On a demolition robot, two upright plates hold the foot of the boom and the cylinder that lifts it. This is the right-hand one. Datum: slewing axis and the deck's top face; x forward, z up.

- Stands on the deck, welded, with its inner face 78 mm right of the middle; the deck ends at x 490 there.
- Boom pivot at x 440, z 55, in a collar 85 mm outside.
- Cylinder pin at x 120, z 180, in a collar 70 mm outside. The cylinder pulls up with 60 kN on this plate and pushes down with up to 80 kN; the boom pivot takes most of the reaction.
- The slewing ring below is bolted on a 505 mm circle, and the deck must not flex over it.
- A 46 mm hose crosses at about x -250, z 80.
- A lug for a frame stay is welded to the outer face at x 125, z 70.
- Needed: 30 a year.

The two pins pull against each other 320 mm apart along x, one up and one down, so the plate must turn that couple into a long seam on the deck. I run it from the deck's front edge back to x -420, right across the slewing ring, where it also stiffens the deck.

The outline is an eye of 60 mm radius round the boom pivot and one of 55 mm round the cylinder pin, joined by a high web. At the cylinder pin, 19.8 mm of plate remains over the collar's hole, and more than 40 mm at each side. With 15 mm thickness the pull shears the plate over the hole with 60,000 / (2 × 19.8 × 15) = 101 MPa, half of the 205 MPa at which S355 yields in shear, before the collar's help.

Behind the ring's middle the edge drops to 48 mm, 9 mm under the hose. A 134 × 88 mm window with rounded corners lies between the pins.

One laser-cut S355 blank does it. The collar holes have 0.4 mm of play for welding, and the collars are bored in line later.

CAD program (CadQuery, mm):

```python
"""Cheek, drawn flat: x forward from the slewing axis, y up from the floor, with the deck's top face at y 790.
The inner face lies on z = 0, and the thickness runs outward, to the right."""

import math
import cadquery as cq

WELD_GAP = 0.4  # a cut hole over the collar or boss that is welded into it
PIN = 40
BIG_PIN = 50
HUB_D = {PIN: 70, BIG_PIN: 85}  # collars and bosses
RING_Z = 695
RING_H = 50
RING_STEP = 20
DECK_Z, DECK_T = RING_Z + RING_H + RING_STEP, 25
DECK_TOP = DECK_Z + DECK_T
BOOM_FOOT = (440, 845)  # the boom's pivot
LIFT_CYLINDER_PIN = (120, 970)
CHEEK_T = 15
CHEEK_FRONT = 490
CHEEK_WINDOW_AT, CHEEK_WINDOW = (241, 898), (134, 88)  # the same as in the left-hand plate, where the boom's hoses pass; none passes here
CHEEK_BACK = [(20, 945, -150), (-188, 921, -30), (-220, 838, -10), (-340, 838, -60), (-420, 805)]  # across the slew ring, and on under the pump's hose


def outline(*corners):
    """A closed outline through corners, anticlockwise: (x, y) is sharp, (x, y, r) an eye of radius r about that point, (x, y, -r) a corner rounded by r."""
    spots = [(cq.Vector(c[0], c[1]), c[2] if len(c) > 2 else 0) for c in corners]
    runs = []
    for (a, ra), (b, rb) in zip(spots, spots[1:] + spots[:1]):
        ra, rb, along = max(ra, 0), max(rb, 0), (b - a).normalized()
        lean = (ra - rb) / (b - a).Length
        out = along * lean + cq.Vector(along.y, -along.x) * math.sqrt(1 - lean**2)
        runs.append([a + out * ra, b + out * rb, cq.Vector(-out.y, out.x)])
    for (_, r), before, after in zip(spots, runs[-1:] + runs[:-1], runs):
        if r < 0:
            back = -r * math.tan(before[2].getAngle(after[2]) / 2)
            before[1], after[0] = before[1] - before[2] * back, after[0] + after[2] * back

    path = cq.Workplane("XY").moveTo(runs[0][0].x, runs[0][0].y)
    for (_, end, _), (_, r), after in zip(runs, spots[1:] + spots[:1], runs[1:] + runs[:1]):
        path = path.lineTo(end.x, end.y)
        if r:
            path = path.tangentArcPoint((after[0].x, after[0].y), relative=False)
    return path.close()


def seats(pin, *spots):
    """Holes for welded collars or bosses."""
    return cq.Workplane("XY").pushPoints(spots).circle((HUB_D[pin] + WELD_GAP) / 2).extrude(CHEEK_T)


def cheek_plate(back):
    window = (
        cq.Workplane("XY", origin=(*CHEEK_WINDOW_AT, 0))
        .box(*CHEEK_WINDOW, CHEEK_T, centered=(True, True, False))
        .edges("|Z")
        .fillet(22)
    )
    return (
        outline((back[-1][0], DECK_TOP), (CHEEK_FRONT, DECK_TOP), (*BOOM_FOOT, 60), (345, 990, -60), (*LIFT_CYLINDER_PIN, 55), *back)
        .extrude(CHEEK_T)
        .cut(window)
        .cut(seats(BIG_PIN, BOOM_FOOT))
        .cut(seats(PIN, LIFT_CYLINDER_PIN))
    )


cheek = cheek_plate(CHEEK_BACK)

result = cheek
```
